A pipe key enters a door lock blind, through more than 20 mm of wood and plate, and something in the lock must catch it, centre it and serve as its axle. Measured from the inner face of the 2 mm case plate that carries this part, the key's mouth comes to rest at 0.1 mm, its bore is 4.3 mm wide and 13 mm deep, and a cover with a 7.2 mm hole lies between 7.8 and 9.8 mm. Turning the key presses up to 60 N sideways about 2 mm above the plate; the plate's other side has to stay smooth, and the yearly need is 60.

The key can't be seen once it is in the hole, so the pin has to meet it early. I make it 12 mm long. It then stands 2.2 mm beyond the cover, and its last 2 mm taper to a 1.5 mm tip that slips into the bore even when the key arrives off centre. The bore's end still clears the tip by about 1 mm.

The body is 4 mm in diameter, which gives the key 0.3 mm of play to turn on. At the foot a 3 mm spigot goes through the case plate and is riveted into a countersink, flush outside. The shoulder above it sits on the plate and keeps the pin square.

It is turned from S235. The program draws the pin as riveted; on the lathe the spigot stays straight, 3 mm thick and 2.7 mm long. The plate's 3.1 mm hole and its 4.7 mm countersink hold 18.7 mm³, which takes 2.65 mm of spigot, and the little left over is filed flush. The key's side load bends the spigot with 60 × 2 = 120 N mm, which over 2.65 mm³ is 45 MPa.

CAD program (FreeCAD, mm):

```python
"""Key pin."""

import FreeCAD as App
import Part
from FreeCAD import Vector

SHEET = 2
SPIGOT = 3
POST_SINK = 4.7
KEY_PIN, KEY_PIN_L, KEY_PIN_TIP, KEY_PIN_POINT = 4, 12, 1.5, 2  # its point stands beyond the cover and leads the key in


def turned(*profile):
    """A solid of revolution, from radii and heights."""
    points = [(0, profile[0][1]), *profile, (0, profile[-1][1]), (0, profile[0][1])]
    wire = Part.makePolygon([Vector(r, 0, z) for r, z in points])
    return Part.Face(wire).revolve(Vector(0, 0, 0), Vector(0, 0, 1), 360)


def stud(spigot, sink, *body):
    """Stands on its shoulder, with its spigot riveted flush into the case's plate."""
    return turned((sink / 2, -SHEET), (spigot / 2, (sink - spigot) / 2 - SHEET), (spigot / 2, 0), *body)


result = stud(SPIGOT, POST_SINK, (KEY_PIN / 2, 0), (KEY_PIN / 2, KEY_PIN_L - KEY_PIN_POINT), (KEY_PIN_TIP / 2, KEY_PIN_L))
Part.show(result)
```
